The raised floor of a walk-through air shower is a deck of 1.5 mm 304 sheet. A row of seven supports under it passes the user's weight to the building's floor. Design one support.

- The deck's underside lies 48.5 mm above the building's floor, which is flat.
- The supports run along the walk, at a pitch of 125 mm. No strip of deck may span more than 65 mm between lines of support.
- The deck is folded down at both ends of the walk. These flanges are 997 mm apart inside, and the bends above them have an inside radius of 3 mm. Support the deck to within 5 mm of each flange.
- Users weigh up to 150 kg with what they carry. All of it, 150 x 9.81 = 1470 N, may come on one heel 50 mm long.
- The room is at 10 to 35 °C. Cleaning fluid, 70% alcohol, may run underneath.
- Needed: 2,100 a year.

The deck needs lines of support rather than a solid bed, so I use a U channel with its web on the floor and its two flanges under the deck. It is 60 mm wide. At a pitch of 125 that leaves 65 mm to the next channel, so the deck is held every 60 to 65 mm.

The web lies flat on the floor, so the channel does not have to act as a beam. What could fail is a flange, by buckling. With a whole user on one flange, the stress is 1470 / (50 x 1.2) = 25 MPa. A 1.2 mm plate 48.5 high buckles at about 0.9 x 200,000 x (1.2 / 48.5)² = 110 MPa, so 1.2 mm is enough.

The length is 990 mm. Each end stops 3.5 mm short of the deck's flange and so clears the 3 mm radius in the corner.

It is laser-cut and folded with two bends from 304, the deck's own steel. The two are welded together and then passivated.

The model, in OpenSCAD:

```openscad
// Base channel.

$fn = 96;

DEPTH = 1000;
BASE_H = 50;
PLATE = 1.2;
STOUT = 1.5;
CHANNEL_W = 60;
CHANNEL_L = DEPTH - 10;
eps = 0.01;

// Area w wide and h high on the x axis, with its two lower corners rounded to r.
module trough(w, h, r) {
    hull() {
        for (x = [-1, 1])
            translate([x * (w / 2 - r), r])
                circle(r);
        translate([-w / 2, r])
            square([w, h - r]);
    }
}

// Section of a sheet t thick, folded up at both sides. A corner's inside radius is t.
module folded(w, h, t) {
    difference() {
        trough(w, h, 2 * t);
        translate([0, t])
            trough(w - 2 * t, h - t + eps, t);
    }
}

t = PLATE;

rotate([90, 0, 0])
    linear_extrude(CHANNEL_L, center = true)
        folded(CHANNEL_W, BASE_H - STOUT, t);
```
